A robot's cables rise through the middle of its first joint, which is full of grease. Design the fixed pipe that keeps the two apart. Heights are from the robot's foot, on the joint's axis.

The pipe stands in a 100 H7 bore through the base's deck, from z 170 to 200, and can only be fitted from below, after the joint is closed. A gear with a bore of 102 spins round it from z 326 to 378. Above that, a lip seal for a 100 shaft sits in the turret from z 380 to 392; the turret's own bore there is 106 and ends at z 398. The turret turns 185° each way at up to 130°/s.

Two cable bundles, 23 and 19 mm across, must be able to twist inside. A rubber boot closes the top and a bush rounds the foot. Annual need: 1,000.

Fitting from below sets the shape. The long upper part is 99.92 across, so it slides through the deck's 100 bore. Only the last 30 mm, at 100.08, grips it. A flange of 106 at the foot stops against the deck's underside.

The top 8 mm taper at 20° down to about 94, so the pipe opens the seal's lip as it arrives and doesn't fold it. The taper starts at z 396, above the seal, which runs on the full diameter.

The gear leaves 1 mm all round, so the pipe must be straight and true. It is turned from C45, ground at its seats and blackened. The lip rubs at only π × 0.1 × 130 / 360 = 0.11 m/s, so I leave the steel unhardened.

A bore of 88 gives the bundles room to twist and leaves a wall of 6. It runs plain from end to end, so boot and bush push straight in.

The part in FreeCAD (millimetres):

```python
"""Cable pipe."""

import math

import FreeCAD as App
import Part
from FreeCAD import Vector

LEAD_IN, TAPER_ANGLE = 0.5, 20

DECK_UNDER = 170
DECK = 200
HUMP = 398
PIPE_BORE, PIPE_FOOT, PIPE_TOP = 88, DECK_UNDER - 5, HUMP + 6

foot_r, deck_r, pipe_r, bore_r = 106 / 2, 100.08 / 2, 99.92 / 2, PIPE_BORE / 2
taper = 8

# The wall of the turned piece as (radius, z), with a lead-in at each edge that stands out
outside = [
    (foot_r - LEAD_IN, PIPE_FOOT),
    (foot_r, PIPE_FOOT + LEAD_IN),
    (foot_r, DECK_UNDER - LEAD_IN),
    (foot_r - LEAD_IN, DECK_UNDER),
    (deck_r, DECK_UNDER),
    (deck_r, DECK),
    (pipe_r, DECK),
    (pipe_r, PIPE_TOP - taper),
    (pipe_r - taper * math.tan(math.radians(TAPER_ANGLE)), PIPE_TOP),
]
inside = [
    (bore_r + LEAD_IN, PIPE_FOOT),
    (bore_r, PIPE_FOOT + LEAD_IN),
    (bore_r, PIPE_TOP - LEAD_IN),
    (bore_r + LEAD_IN, PIPE_TOP),
]

points = [Vector(r, 0, z) for r, z in outside + inside[::-1]]
profile = Part.Face(Part.makePolygon(points + points[:1]))

result = profile.revolve(Vector(0, 0, 0), Vector(0, 0, 1), 360)
Part.show(result)
```
